- Hinge pin between the hip crank and the thigh of a walking exoskeleton. It lets the leg be preset up to 6° outward, then stands still.
- Datum: middle of the hinge, x along the pin.
- Thigh block: holes of 10.02 mm through two walls, x 13.5 to 20 on each side.
- Crank: two steel-backed PTFE bushes, bore 10.05 mm, x 3.4 to 13.4 on each side, good for 250 MPa.
- Hip torque of 104 N m acts across the pin.
- At the same time the preset's stop, 16 mm above the pin, may bear 120 N m. That pushes the crank sideways with 7.5 kN.
- Technicians must be able to draw it out with hand tools.
- Indoor use; 200 a year.

The worst section is under a bush, whose middle lies about 8.4 mm inside the middle of the wall. The stop puts 3.75 kN on each wall, or 31 N m of bending. The hip torque adds 104 / 0.0335 = 3.1 kN, or 26 N m at right angles. Together that is 41 N m, and on a 10 mm pin about 410 MPa. Plain stainless would yield and 7075 aluminium would have little margin, so the pin is turned from quenched and tempered 42CrMo4 and blackened.

A head, 15 mm across and 2 mm thick, stops it at one end. At the other a groove takes a standard 7 mm E-clip, which comes off with a screwdriver. The groove starts 0.1 mm outside the block, so the reduced section carries no bending. The plain end is chamfered to enter the bushes.

The part in OpenSCAD (millimetres):

```openscad
// Abduction pin, drawn along z. Its origin is under the head, at x = -20 from the middle of the hinge, and z points to -x.

$fn = 96;

LEAD_IN = 0.4;
BLOCK = [20, 8];
PIN_D = 10;
PIN_HEAD = [15, 2];
E_CLIP = [7, 14, 0.9];

// A headed pivot pin with the groove of a DIN 6799 clip.
module pin_profile(grip) {
    r = PIN_D / 2;
    head = PIN_HEAD[0];
    t = PIN_HEAD[1];
    groove = -grip - 0.1;
    end = groove - E_CLIP[2] - 2;
    polygon([
        [0, end],
        [r - LEAD_IN, end],
        [r, end + LEAD_IN],
        [r, groove - E_CLIP[2] - 0.05],
        [E_CLIP[0] / 2, groove - E_CLIP[2] - 0.05],
        [E_CLIP[0] / 2, groove],
        [r, groove],
        [r, 0],
        [head / 2, 0],
        [head / 2, t - 0.6],
        [head / 2 - 0.6, t],
        [0, t]
    ]);
}

rotate_extrude() pin_profile(2 * BLOCK[0]);
```
